- Trips a safety limit switch on a passing pallet car and keeps it tripped until the car has stopped.
- Datum: the floor, and the trip point along the track.
- The switch lever is 27 mm long, with its pivot 167 mm up. It hangs straight down and ends in a roller 18 mm across and 10 wide. It may swing 70° at most.
- The car arrives at up to 1 m/s and may ride 3 mm high or low.
- Hold the lever over for 520 mm past the trip point.
- Two floor brackets, 70 and 450 mm past the trip point, each offer two M6 threads 60 mm apart, 62 mm up.
- Height must be settable by 15 mm either way, since the rails are levelled on site.
- 80 a year.

The top edge decides everything. At 145 mm it lifts the roller by 14 mm, which turns the lever 61°. With the car 3 mm low or high that becomes 68° or 54°, so the lever always stays inside its 70°.

A 30° ramp leads up to the trip point. It starts at 120 mm, 11 mm below the hanging roller, so the roller always meets the slope and never the blunt end. From there the edge runs level for the full 520 mm.

The cam is flat, so it is laser-cut from 5 mm S235 with no bend. The roller is twice as wide, which forgives 2.5 mm of side error each way. Four upright slots, 6.6 mm wide with 30 mm between end centres, give the height setting. Zinc plating protects the running edge without the thickness of paint.

CAD program (build123d, mm):

```python
"""Limit cam."""

import math
from functools import cache
from build123d import *

FLAG_SCREW_Y = 30
FLAG_SCREW_Z = 62
FLAG_SHIFT = 15
FLAG_BOTTOM = 32
LIMIT_RUN, BUFFER_STROKE = 380, 140
CAM_T, CAM_LIFT, CAM_RAMP, CAM_RAMP_ANGLE, CAM_BRACKET_IN = 5, 14, 25, 30, 70
CAM_L = LIMIT_RUN + BUFFER_STROKE
CAM_BRACKET_Y = (CAM_BRACKET_IN, CAM_L - CAM_BRACKET_IN)
SWITCH_Z = 219
LEVER_DOWN = 52
LEVER_L = 27
LEVER_ROLLER_D = 18
CAM_TOP = SWITCH_Z - LEVER_DOWN - LEVER_L - LEVER_ROLLER_D / 2 + CAM_LIFT
CLEAR = {4: 4.5, 5: 5.5, 6: 6.6, 8: 9, 10: 11, 12: 13.5, 16: 17.5}
SIDES = (-1, 1)


def outline(*corners):
    """A polygon that faces +z whichever way its corners run."""
    turn = sum(a[0] * b[1] - b[0] * a[1] for a, b in zip(corners, corners[1:] + corners[:1]))
    with BuildSketch() as shape:
        Polygon(*(corners if turn > 0 else corners[::-1]), align=None)
    return shape.sketch


def height_slots(*brackets):
    """The cam's upright slots, for floor brackets at these places along it."""
    with BuildSketch() as slots, Locations(*[(y + s * FLAG_SCREW_Y, FLAG_SCREW_Z) for y in brackets for s in SIDES]):
        SlotCenterToCenter(2 * FLAG_SHIFT, CLEAR[6], rotation=90)
    return slots.sketch


CAM_RAMP_L = CAM_RAMP / math.tan(math.radians(CAM_RAMP_ANGLE))


@cache
def make_limit_cam():
    """From the floor under the top of its ramp, where the switch trips; it holds the lever over to the end of the buffers' stroke"""
    with BuildPart() as cam:
        with BuildSketch(Plane.YZ):
            add(outline((-CAM_RAMP_L, FLAG_BOTTOM), (CAM_L, FLAG_BOTTOM), (CAM_L, CAM_TOP), (0, CAM_TOP), (-CAM_RAMP_L, CAM_TOP - CAM_RAMP)))
            add(height_slots(*CAM_BRACKET_Y), mode=Mode.SUBTRACT)
        extrude(amount=CAM_T / 2, both=True)
    return cam.part


result = make_limit_cam()
```
